A robot's column turns a little more than half a circle each way, so a fixed stop would be in its own way. Instead, a nose on the column pushes this part over from one buffer to the other.

- It swings in an upright plane on a 24 mm pin in the base, 26.5° to either side, and must stay on the side where it was left.
- The nose strikes it about 200 mm from the pin.
- The buffer stands opposite. Its cap is 50 mm across, centred about 200 mm from the pin and 23 mm off the base's face. At 26.5° it meets the part 28 mm off the line through the pin.
- In a crash the buffer pushes back with up to 252 kN, and the pin takes up to 50 kN.
- Dusty hall, no lubrication. One per robot, 400 a year.

Nose and buffer act at almost the same distance from the pin, so the blow goes more or less straight through. A plain bar does the job, cut from plate and with one hole drilled. The steel is 42CrMo4, quenched and tempered, because of the bending below.

It is 56 mm wide, which puts each flank 28 mm off the middle, where the buffers are. It reaches 250 mm from the pin, past the far edge of the cap at 225.

The plate is 38.1 mm thick. From the base's face it covers the cap's middle, at 23 mm, and 15 mm more. In the hole 50 kN press on 24 × 38.1 mm, only 55 MPa.

Bending is worse. Where the pin's 50 kN act across the bar, they bend it at the cap with up to 50 kN × 200 mm = 10 kNm. On 38.1 × 56² / 6 = 19,900 mm³ that is 500 MPa, and S355 of this thickness yields at 345, so a hard crash would leave a bar of that steel bent. 42CrMo4, quenched and tempered, yields at 650 MPa or more in this thickness, 1.3 times the stress. The plate is bought in that state and cut by water jet, as a flame would harden the edges and could crack them.

The hole is 24.5 mm, loose enough to turn in dust without grease. As the part stands upright on its pin, its own weight lays it against either buffer, so it needs no spring. The foot is rounded with 20 mm at its corners.

The part in CadQuery (millimetres):

```python
"""Stop lever, of 42CrMo4 plate, quenched and tempered."""

import cadquery as cq

LEVER_L = 250
LEVER_W = 56
LEVER_T = 38.1
LEVER_PIN = (24, 40)

half = LEVER_W / 2

result = (
    cq.Workplane("XY")
    .box(LEVER_W, LEVER_L + half, LEVER_T, centered=False)
    .translate((-half, -half, 0))
    .edges("|Z and <Y")
    .fillet(20)
    .edges("|Z and >Y")
    .fillet(8)
    .faces(">Z")
    .workplane(origin=(0, 0, LEVER_T))
    .hole(LEVER_PIN[0] + 0.5)
)
```
